This part is the liquid end of a disposable 5 mL pipette. It lets the liquid in and out, and reaches the pointed floor of a sample tube.

It closes a clear polystyrene barrel with a square end, 10 mm outside and 8.3 mm inside. Measure from that end face. The tip may stand out up to 45 mm and enter by up to 2 mm. Nothing may be wider than 10 mm, and the free end should be under 4 mm across. The joint must be airtight, with no added substance, and the barrel must drain through it.

With 5 kPa of suction above a column that rises to 117 mm above the free end, 5 mL should enter within 5 s, part of which a filter higher up will use. The free end takes 3 N sideways. The barrel's marks will be placed to suit the volume inside, up to 0.9 mL. It meets water, buffers and media, and is irradiated. Yearly need: 5 million.

An airtight joint with nothing added points to an ultrasonic weld, so the tip is the barrel's own resin, polystyrene, injection moulded.

A 1 mm spigot, 8.15 mm at its root, centres it in the 8.3 mm bore. A ridge 0.3 mm high meets the middle of the barrel's wall and melts. The 10 mm flange has a flat front for the welding horn, and the spigot's mouth is funnelled to 7.6 mm so that liquid drains inward.

Outside, the cone runs from 3.2 mm at the end to 8.6 mm, then a neck grows to 9 mm. The bore follows it and widens all the way to the barrel, so one core pin draws out along the axis. Walls stay near 0.9 to 1.05 mm up to the flange, and 3 N at the end gives under 3 MPa in them.

The 1.4 mm orifice passes about 2.6 mL/s with the column at its full height, so 5 mL takes some 2 s and leaves time for the filter.

The part in FreeCAD (millimetres):

```python
"""Tip. X runs from the orifice, at 0, towards the barrel, whose end face is at 37.5 on the ridge and 37.2 once welded."""

import math
import FreeCAD as App
import Part
from FreeCAD import Vector

DRAFT = 1  # on the short faces; the bore has its own taper, over 0.5 degree
BARREL_D = 10
BORE = 8.25  # the mean, which the scale is worked from
BORE_TAPER = 0.1
END_BORE = BORE + BORE_TAPER / 2
SPIGOT_D = END_BORE - 0.15  # at its root, where the ridge's inward melt closes the gap round it
RIDGE_D = (BARREL_D + BORE) / 2  # the energy director meets the middle of the barrel's wall
RIDGE_HEIGHT, RIDGE_ROOT, RIDGE_CREST = 0.3, 0.5, 0.1  # as moulded; it melts flat in the weld
TIP_LENGTH = 37.2  # from the orifice to the weld face of the flange
END_D, END_R = 3.2, 0.4
CONE_D, CONE_LENGTH = 8.6, 28
NECK_D, BLEND_R = 9, 40
FLANGE_LENGTH, NECK_R = 1.2, 0.1  # the flange's flat front is the land for the welding horn
TIP_SPIGOT, TIP_LEAD = 1, 0.1
FUNNEL_D, FUNNEL_LENGTH = 7.6, 0.5  # the spigot's end drains the barrel into the neck
ORIFICE_D, CONE_BORE, NECK_BORE = 1.4, 6.75, 6.95
FLANGE_X = TIP_LENGTH - FLANGE_LENGTH
SPIGOT_X = TIP_LENGTH + TIP_SPIGOT


def half_section(*stations):
    """Half the section of a round body about X, from (x, diameter) or (x, diameter, fillet radius) stations."""
    first, last = Vector(stations[0][0], 0, 0), Vector(stations[-1][0], 0, 0)
    points = [first] + [Vector(s[0], s[1] / 2, 0) for s in stations] + [last]
    edges = []
    start = first
    for i, station in enumerate(stations, 1):
        point = points[i]
        if len(station) == 3:
            radius = station[2]
            back = (points[i - 1] - point).normalize()
            ahead = (points[i + 1] - point).normalize()
            half = back.getAngle(ahead) / 2
            reach = radius / math.tan(half)
            middle = point + (back + ahead).normalize() * (radius / math.sin(half) - radius)
            arc_start, arc_end = point + back * reach, point + ahead * reach
            edges.append(Part.LineSegment(start, arc_start).toShape())
            edges.append(Part.Arc(arc_start, middle, arc_end).toShape())
            start = arc_end
        else:
            edges.append(Part.LineSegment(start, point).toShape())
            start = point
    edges.append(Part.LineSegment(start, last).toShape())
    edges.append(Part.LineSegment(last, first).toShape())
    return Part.Face(Part.Wire(edges))


def drafted(d, length):
    """What is left of a diameter after that length of draft."""
    return d - 2 * length * math.tan(math.radians(DRAFT))


def revolved(face):
    return face.revolve(Vector(0, 0, 0), Vector(1, 0, 0), 360)


def energy_director(x, way):
    """The weld ridge on the face at x; way is 1 or -1 along X."""
    y = RIDGE_D / 2
    crest_x = x + way * RIDGE_HEIGHT
    ridge = Part.makePolygon([
        Vector(x, y - RIDGE_ROOT / 2, 0), Vector(crest_x, y - RIDGE_CREST / 2, 0),
        Vector(crest_x, y + RIDGE_CREST / 2, 0), Vector(x, y + RIDGE_ROOT / 2, 0),
        Vector(x, y - RIDGE_ROOT / 2, 0)])
    return revolved(Part.Face(ridge))


def tip_room():
    """The inside of the tip, which holds most of the last millilitre."""
    return revolved(half_section((0, ORIFICE_D), (CONE_LENGTH, CONE_BORE, BLEND_R),
                                 (SPIGOT_X - FUNNEL_LENGTH, NECK_BORE), (SPIGOT_X, FUNNEL_D)))


tip = revolved(half_section(
    (0, END_D, END_R), (CONE_LENGTH, CONE_D, BLEND_R), (FLANGE_X, NECK_D, NECK_R),
    (FLANGE_X, BARREL_D), (TIP_LENGTH, drafted(BARREL_D, FLANGE_LENGTH)),
    (TIP_LENGTH, SPIGOT_D), (SPIGOT_X - TIP_LEAD, drafted(SPIGOT_D, TIP_SPIGOT - TIP_LEAD)),
    (SPIGOT_X, drafted(SPIGOT_D, TIP_SPIGOT) - 2 * TIP_LEAD)))
tip = tip.fuse(energy_director(TIP_LENGTH, 1))
tip = tip.cut(tip_room())

result = tip
Part.show(result)
```
